- Thumb button that unlatches a bottle's cover. Datum: the axis of its 2 mm pin; "out" is towards the user.
- Pocket: 15 wide, 20.8 high, centred on the pin; floor 2.7 in, mouth 4 out.
- Catch on the cover, 4.2 wide: its front edge is 1.1 out. Its top is 6.5 up when the cover is pressed home, and seals then lift it to 6.8. Guides on either side leave 9.8 between them.
- Return spring: 4.4 outside, 0.4 wire, 5.1 long at rest, axis 6 below the pin, standing on the pocket's floor round a peg 3.3 across and 1.35 high; 2.2 N at rest, 1.2 N/mm.
- Pulling on the cover must not open it; shutting the cover must latch by itself.
- Thumb force 15 N at most, travel 1.5 mm or more before release.
- Wet hands, 60 °C washing. 300,000 a year.

I make it a rocker in PP: the thumb pushes the lower half in and a hook on the upper half swings out. The face is 14 × 19 mm, with upright ribs and a raised thumb rest 6.5 mm below the pin. The rest is only 4 mm tall, since the face ends 9 mm below the pin.

The hook's tip stands right above the pin and covers the catch by 1.6 mm. For this I ask the cover's designer to run the catch's front edge out from 1.1 to 1.6 mm, with its top left at the same height. An upward pull acts just outside the pin and turns the hook further in. A ramp on top, run out to 1.7 mm, lets the closing catch push it aside. The catch comes down on an arc and would pass the button's top edge by only 0.2 mm, so that edge is bevelled 0.5 mm deep at the back. The hook is 8.6 mm wide, to pass between the guides.

Two cheeks carry the pin. Webs behind the face rest on the pocket's floor, and heels on the cheeks land there after 18°. A peg centres the spring.

The hook is free at sin⁻¹(1.6/6.8) = 13.6°. The spring alone then asks (2.2 + 1.2 × 1.4) × 6/6.5 = 3.6 N at the rest; friction and the seals' lift on the hook add to that, so force needs a test. Travel at the rest is 6.5 × 1.6/6.8 = 1.5 mm, which just meets its target. A rest 3.4 mm below the pin with a 1.1 mm overlap would give only 0.6 mm, and the lower rest alone 1.1 mm.

The longer overlap costs room to snap in: as it swings, the hook dips to √(6.8² − 1.6²) = 6.6 mm above the pin, 0.1 mm over the catch when the cover is pressed home. The test must therefore cover latching too.

The part in CadQuery (millimetres):

```python
"""Button. The origin is on the bottle's axis, level with the lid's lower edge; the pin's axis runs along x through PIVOT, out is -y and up is +z."""

import math

import cadquery as cq

DRAFT = 1
PLAY = 0.25
PIVOT = cq.Vector(0, -33, 14.5)
BUTTON_PIN_D = 2
PRESS = 18
FACE_Y = -37
POCKET_Y = -30.3
BUTTON_W, BUTTON_H, BUTTON_CORNER, BUTTON_RISE, BUTTON_BACK = 14, 19, 6, 0.5, -35.4
RIBS, RIB_PITCH, RIB_W, RIB_H, THUMB_R, THUMB_H, THUMB_DROP = 10, 1.2, 0.6, 0.5, 0.6, 1.4, 6.5
CATCH_Z = 21
CATCH_Y = -34.6  # 1.6 out from the pin, as asked of the cover's designer
ENGAGE = 1.6
LIFT = 0.3  # room for the hook to snap in; the seals then lift the cover against it
CHEEK_X, WEB_X, WEB_T, PEG_R, PEG_H = 5.8, 3.5, 1.4, 1.65, 1.35  # the spring's pegs meet under a hard push
SPRING_DROP = 6


def front(y, drop=0):
    """Faces the user, level with the button pin."""
    return cq.Workplane("XZ", origin=(0, y, PIVOT.z - drop))


def ribs(places, thickness, profile):
    """Drafted ribs that stand on the button's back, cut to a side profile."""
    row = (
        cq.Workplane("ZX", origin=(0, BUTTON_BACK, PIVOT.z))
        .pushPoints([(0, x) for x in places])
        .rect(24, thickness)
        .extrude(9, taper=DRAFT)
    )
    return row.intersect(profile)


outline = cq.Sketch().rect(BUTTON_W, BUTTON_H).vertices().fillet(BUTTON_CORNER)
button = (
    front(BUTTON_BACK, -BUTTON_RISE)
    .placeSketch(outline)
    .extrude(BUTTON_BACK - FACE_Y + RIB_H, taper=DRAFT)
)

# Upright ribs inside a rim; the middle four swell into a thumb rest
grooves = (
    cq.Sketch()
    .rect(BUTTON_W - 1.4, BUTTON_H - 1.4)
    .vertices()
    .fillet(BUTTON_CORNER - 0.7)
    .reset()
    .rarray(RIB_PITCH, 1, RIBS, 1)
    .rect(RIB_W, BUTTON_H, mode="s")
    .reset()
)
button = button.cut(front(FACE_Y, -BUTTON_RISE).placeSketch(grooves).extrude(RIB_H))
for x, width, height in [(0, 3 * RIB_PITCH, THUMB_H - RIB_H), *((k * RIB_PITCH, RIB_W, THUMB_H) for k in (-1.5, -0.5, 0.5, 1.5))]:
    swell = (
        cq.Workplane("YZ", origin=(x, FACE_Y, PIVOT.z - THUMB_DROP))
        .moveTo(0, THUMB_R + height)
        .threePointArc((-RIB_H - height, 0), (0, -THUMB_R - height))
        .close()
        .extrude(width / 2, both=True)
    )
    button = button.union(swell)

# Cheeks for the pin; their heels land on the pocket's floor when the button is pressed
back, floor = BUTTON_BACK - PIVOT.y, POCKET_Y - PIVOT.y
press = math.radians(PRESS)
heel = [
    (floor * math.cos(press) + z * math.sin(press), z * math.cos(press) - floor * math.sin(press))
    for z in (-4.5, -2.5)
]
cheek = (
    cq.Workplane("YZ", origin=PIVOT)
    .polyline([(back, 2.5), (back, heel[0][1] - 0.3), *heel, (floor - 0.6, 0), (0, 2.2)])
    .close()
    .extrude(20, both=True)
    .moveTo(0, 0)
    .circle(floor - 0.4)
    .extrude(20, both=True)
    .moveTo(0, 0)
    .circle((BUTTON_PIN_D + PLAY) / 2)
    .cutThruAll()
)
button = button.union(ribs((-CHEEK_X, CHEEK_X), 1.8, cheek))

# Hook with its lead-in, two webs that stiffen the button and stop it at rest, and the spring's peg
tip, under = CATCH_Y + ENGAGE - PIVOT.y, CATCH_Z + LIFT - PIVOT.z
hook = (
    cq.Workplane("YZ", origin=PIVOT)
    .polyline([(back, under), (tip, under), (tip, under + 0.4), (tip - 1.7, under + 1.8), (back, under + 1.9)])
    .close()
    .extrude(WEB_X + WEB_T / 2 + 0.1, both=True)
)
web = (
    cq.Workplane("YZ", origin=PIVOT)
    .polyline([(back, -7.5), (back + 1.1, -6.5), (back + 1.1, 1), (floor, 2), (floor, 3.6), (back + 1.1, under), (back, under)])
    .close()
    .extrude(20, both=True)
)
peg = (
    cq.Workplane("ZX", origin=(0, BUTTON_BACK, PIVOT.z - SPRING_DROP))
    .circle(PEG_R)
    .extrude(PEG_H, taper=10)
)
button = button.union(hook).union(ribs((-WEB_X, WEB_X), WEB_T, web)).union(peg)

# Bevel at the top of the back, where the closing catch passes
bevel = (
    cq.Workplane("YZ", origin=PIVOT)
    .polyline([(back, 9), (back, 10.2), (back - 0.6, 10.2)])
    .close()
    .extrude(20, both=True)
)
button = button.cut(bevel)

result = button
```
